One of two parallel cantilever beams along which a robot's arm travels. Distances run from the beam's root end, heights from its underside.

- A steel foot 220 mm wide holds the underside from the root end to 430 mm.
- Under the foot, guide-block screws with 18 mm heads, 40 mm to each side of the middle, must be reached from above at 90, 310 and 410 mm.
- A guide rail runs along the top from 556 mm; its seat is welded on.
- At 2,760 mm a separate tip piece of the same section continues the beam.
- Half the arm's weight, 1.74 kN, travels out to 2,610 mm. Sag from this load: under 1 mm.
- Four cables and a hose enter at the root and leave through the outer side, in grommets for 40 mm holes, at 420, 470, 520 and 570 mm, height 77.
- 30 a year.

A closed tube gives stiffness in both directions and a protected duct for the lines. Standard box tube in S235, 150 x 250 x 5 mm, only needs sawing to 2,760 mm.

The overhang from foot to load is 2,180 mm. With a second moment of 33 million mm⁴ the load bends the beam 1,740 x 2,180³ / (3 x 210,000 x 33e6) = 0.9 mm. The stress is 14 MPa, so stiffness decides the section and ordinary steel is enough.

The root stays open. Lines go in there with their plugs on, and a key reaches the guide-block screws through six 20 mm holes in the floor, where a closed floor would cover them. The holes lie in line with those in the foot, at 90, 310 and 410 mm from the root end, 40 mm to each side of the middle, and clear the 18 mm heads by 1 mm all round. The last end at 420 mm, still over the foot, so the overhang's sag stays at 0.9 mm.

The four 40 mm outlets sit low in the outer wall, in the most loaded stretch. They take only about 1.5 % of the section's stiffness.

Welding the foot and the rail seat pulls the tube, so threads are drilled and tapped afterwards.

The part in CadQuery (millimetres):

```python
"""Near beam. x runs from the joint with the tip piece (0) to the root end (2,760); y and z count from the middle of the section, with the outer side at -y and the underside at z = -125."""

import cadquery as cq

BEAM_H = 240
TUBE_R = 10
BEAM_Z = 1850
BEAM_TOP = BEAM_Z + BEAM_H
SEAT_H = 15
BED_T = 3  # no mill takes a whole beam, so rails and root flanges are lined up in a jig and bedded in steel-filled epoxy
GUIDE_45 = dict(w=45, h=40, pitch=105, sunk=17, block_w=120, block_l=175, body_l=130, top=60, under=10, across=100, along=80, tapped=18, bed=3.5)
CARRIAGE_T = 22
LAND_DEPTH = 0.5
RAIL_Z = BEAM_TOP + SEAT_H + GUIDE_45["bed"]
CARRIAGE_Z = RAIL_Z + GUIDE_45["top"] - LAND_DEPTH
CARRIAGE_TOP = CARRIAGE_Z + CARRIAGE_T
TWIN_W = 150
TWIN_H = 250
TWIN_WALL = 5
ROOT_T = 20
TWIN_ROOT = 400
TWIN_Z = CARRIAGE_TOP + BED_T + ROOT_T
TWIN_JOINT = -2360  # a whole beam is too long for the mill, so its windows are cut in a nose that is butt-welded on
OUTLET_XS, OUTLET_Z, OUTLET_D = (-20, -70, -120, -170), 2290, 40  # the lines pass from the near beam to its tray with their plugs on
KEY_XS, KEY_Y, KEY_D = (-10, 90, 310), GUIDE_45["along"] / 2, 20  # the blocks' screws are reached from the beam's open root, through these holes in its floor


def box_tube(length, w, h, wall, r):
    """A tube along x from 0, with r the outer corner radius."""
    outer = cq.Workplane("YZ").rect(w, h).extrude(length).edges("|X").fillet(r)
    bore = cq.Workplane("YZ").rect(w - 2 * wall, h - 2 * wall).extrude(length).edges("|X").fillet(r - wall)
    return outer.cut(bore)


outlets = (
    cq.Workplane("XZ")
    .pushPoints([(x - TWIN_JOINT, OUTLET_Z - TWIN_Z - TWIN_H / 2) for x in OUTLET_XS])
    .circle(OUTLET_D / 2)
    .extrude(TWIN_W / 2)
)
keys = (
    cq.Workplane("XY", origin=(0, 0, -TWIN_H / 2))
    .pushPoints([(x - TWIN_JOINT, y) for x in KEY_XS for y in (-KEY_Y, KEY_Y)])
    .circle(KEY_D / 2)
    .extrude(TWIN_WALL)
)

result = box_tube(TWIN_ROOT - TWIN_JOINT, TWIN_W, TWIN_H, TWIN_WALL, TUBE_R).cut(outlets).cut(keys)
```
